When a robot joint loses power, this part drops and blocks a four-armed star on the motor shaft. It is also the moving core of the solenoid that lifts it. Heights count from the top of a guide bush, on the bush's axis.

- Bush: hardened, 4 mm bore with a 0.5 mm chamfer at its top, 8 mm long.
- Star: from 0.8 to 2.7 mm; its arm tips pass 2.6 mm from the axis. It must be free when this part is up and blocked after a drop of 2.6 mm.
- Solenoid: 5.1 mm bore from 8.6 mm up, its pole at 22.6 mm. A 0.3 mm washer lies against the pole when this part is up. The pull is 1.6 N.
- A hand knob with a 1.94 mm stem is bonded into the top; it reaches down to 18.6 mm in the lifted position.
- Blow from the star: about 0.7 kN, to be taken by the bush, not the solenoid.
- Room round the axis near the star: 13 mm diameter.
- 6000 a year.

One end has to be magnetically soft and the other hard, so I turn two pieces from C45 and harden only the one with collar and tail.

The plunger is 5 mm across and ends at 22.3 mm when lifted, just under the washer. A 2 mm hole, 4.2 deep, takes the knob's stem.

The collar does the blocking. It is 11 mm wide and 2 mm thick, so it overlaps the arms by 5.5 − 2.6 = 2.9 mm. Lifted, its underside is at 3.3 mm, 0.6 above the star; dropped, at 0.7 mm, it covers the star's whole edge.

The tail is 3.9 mm across and 8 mm long. It passes the arm tips with 0.65 mm to spare and stays 4.7 mm deep in the bush even when lifted, so it never has to find the hole. The blow lands about 1.7 mm above the bush, and the tail bears only below the bush's 0.5 mm chamfer: 700 × 2.2 / 5.8 mm³ = 265 MPa in the tail, which hardened C45 takes.

Stiffly joined to the tail, the plunger would bring the blow into the solenoid. It has the same 0.1 mm of play in it as the tail has in the bush, so it would lean on the solenoid's mouth, 9.1 mm above the edge on which the tail bears: 700 × 2.2 / 9.1 = 170 N. So the two are joined by a music wire, 0.5 mm thick and bonded 3 mm deep into each. Between them 9.8 mm of it are free to bend, most of that in a 2 mm bore up the plunger, which leaves as much iron as the knob's hole does.

The dropped tail bears on 6.3 mm of the bush, so its play lets it tip by 0.1 / 6.3 = 0.016. Where the plunger holds the wire, 13 mm above the bearing edge, that is 0.05 + 13 × 0.016 = 0.26 mm. The plunger can be 0.05 mm off the other way, and the solenoid 0.2 mm, because its plate's M3 screws have that much play in their 3.4 mm holes. Together that is 0.51 mm. Bent so far, the wire pushes on the solenoid with at most 12 × 206000 × 0.0031 mm⁴ × 0.51 / 9.8³ = 4 N, and the bush takes the blow. The wire's stress is at most 3 × 206000 × 0.5 × 0.51 / 9.8² = 1640 MPa; music wire as thin as this breaks only above 2200 MPa.

Lifted, the tail bears on only 3.7 mm and can tip by 0.1 / 3.7 = 0.027, which lowers the collar's rim by 5.5 × 0.027 = 0.15 mm. The collar still clears the star by 0.6 − 0.15 = 0.45 mm.

CAD program (CadQuery, mm):

```python
"""Brake pin. The solenoid's plunger; without power its collar stands in the way of the star's arms. Its tail never leaves the housing's bush,
which takes the blow: a thin spring wire joins collar and plunger, and bends where a stiff joint would lean on the solenoid.
z = 0 is the collar's underside, which lies 3.3 mm above the bush's top when the pin is up."""

import math
import cadquery as cq

LEAD = 0.5  # lead-in chamfer
EDGE = 0.3
SOLENOID_POLE = 8
PIN_D = 5
PIN_OUT = 11.3
PIN_LENGTH = PIN_OUT + SOLENOID_POLE  # from the collar's underside to the pole
PIN_COLLAR, PIN_TAIL, PIN_PLAY = (11, 2), 8, 0.1
PIN_BUSH = (4, 7, 8)
POLE_WASHER = (2.2, 4.5, 0.3)  # brass, between pin and pole: across it the residual magnetism holds only 0.02 N
KNOB_STEM = 2
KNOB_SEAT = 4
KNOB_FLOOR = PIN_LENGTH - KNOB_SEAT - 0.5
PIN_WIRE, WIRE_SEAT, WIRE_ROOM = 0.5, 3, 2  # music wire, its bonded length in collar and plunger, and the bore in which it bends
WIRE_TOP = KNOB_FLOOR - WIRE_SEAT  # of its free length
PLUNGER_Z = PIN_COLLAR[1] + 0.5  # lets the collar tip


def chamfered(corners):
    """The points of an outline; a corner's third number is its chamfer."""
    points = []
    for k, corner in enumerate(corners):
        if len(corner) == 2:
            points.append(corner)
            continue
        for other in (corners[k - 1], corners[(k + 1) % len(corners)]):
            share = corner[2] / math.dist(corner[:2], other[:2])
            points.append(tuple(a + (b - a) * share for a, b in zip(corner[:2], other)))
    return points


def section(corners):
    """Half the section of a turned piece, through (radius, z) or (radius, z, chamfer)."""
    return cq.Workplane("XZ").polyline(chamfered(corners)).close()


def brake_pin_corners():
    """Hardened tail and collar, wire and soft plunger, drawn as bonded: the wire fills its holes."""
    tail, collar, top = (PIN_BUSH[0] - PIN_PLAY) / 2, PIN_COLLAR[0] / 2, PIN_LENGTH - POLE_WASHER[2]
    wire, room = PIN_WIRE / 2, WIRE_ROOM / 2
    return [(0, -PIN_TAIL), (tail, -PIN_TAIL, LEAD), (tail, 0, EDGE), (collar, 0, 0.1), (collar, PIN_COLLAR[1], 0.1), (wire, PIN_COLLAR[1]),
            (wire, WIRE_TOP), (room, WIRE_TOP), (room, PLUNGER_Z), (PIN_D / 2, PLUNGER_Z, EDGE),
            (PIN_D / 2, top, 0.1), (KNOB_STEM / 2, top), (KNOB_STEM / 2, KNOB_FLOOR), (0, KNOB_FLOOR)]


corners = brake_pin_corners()

result = section(corners).revolve(360, (0, 0, 0), (0, 1, 0))
```
